A thin line of colour frames the top of a floor robot and hides the joint between its shell and the lid and panel inside. It lies on a deck 2 mm thick; with the deck's face as z 0 and x forward from the robot's centre, the shell's recess has a radius of 123.0 mm about x 6.3, and lid and panel are bounded by two arcs of radius 116.4, about x 6.3 at the rear and x -16 at the front, with their tops at z 2.2. Holes of 2.7 mm through the deck at (-85, ±77) and (70, ±83) locate it, a bumper's cover slides over its front at z 2.8, and it carries no load beyond wiping; 100,000 a year.

The ring follows the same two arcs as the lid, with an outer radius of 122.7 mm and a width of 6 mm. That leaves about 0.3 mm to the shell's recess behind and to lid and panel inside. Its top is flush with theirs at 2.2 mm, so the bumper's cover passes 0.6 mm above it.

It is moulded in coloured ABS. Paint on the shell would need masking and would wear at the edge where fingers lift the lid. Both flanks taper by 2 degrees toward the top, so the ring leaves a simple two-part mould that parts at its underside. The gate sits at the nose, under the bumper's cover.

Four pegs, 2.5 mm thick and 2 mm long, drop into the deck's holes and hold the thin ring in shape while the glue sets. They end flush with the deck's underside.

The model, in CadQuery:

```python
"""Accent ring, drawn in its place on the robot: z counts from the floor, so the deck's face lies at 75.5 instead of 0."""

import math
import cadquery as cq

WALL = 2
BARREL_X = 6.3
DECK_Z, TRIM_Z = 75.5, 77.7
NOSE_ARC_X, RING_R, RING_W = -16, 122.7, 6  # the accent ring is two arcs, about BARREL_X and NOSE_ARC_X
RING_PEGS = [(-85, 77), (-85, -77), (70, 83), (70, -83)]


def post(at, d, z0, z1, draft):
    """A round boss of diameter d at z0, narrowing toward z1."""
    high = abs(z1 - z0)
    cone = cq.Solid.makeCone(
        d / 2,
        d / 2 - high * math.tan(math.radians(draft)),
        high,
        cq.Vector(*at, z0),
        cq.Vector(0, 0, z1 - z0),
    )
    return cq.Workplane(obj=cone)


def lens(r, z0, z1, draft):
    """Body of the accent ring and of what lies inside it."""
    barrel = post((BARREL_X, 0), 2 * r, z0, z1, draft)
    return barrel.intersect(post((NOSE_ARC_X, 0), 2 * r, z0, z1, draft))


ring = lens(RING_R, DECK_Z, TRIM_Z, 2).cut(lens(RING_R - RING_W, TRIM_Z, DECK_Z, 2))
for at in RING_PEGS:
    ring = ring.union(post(at, 2.5, DECK_Z, DECK_Z - WALL, 3))

result = ring
```
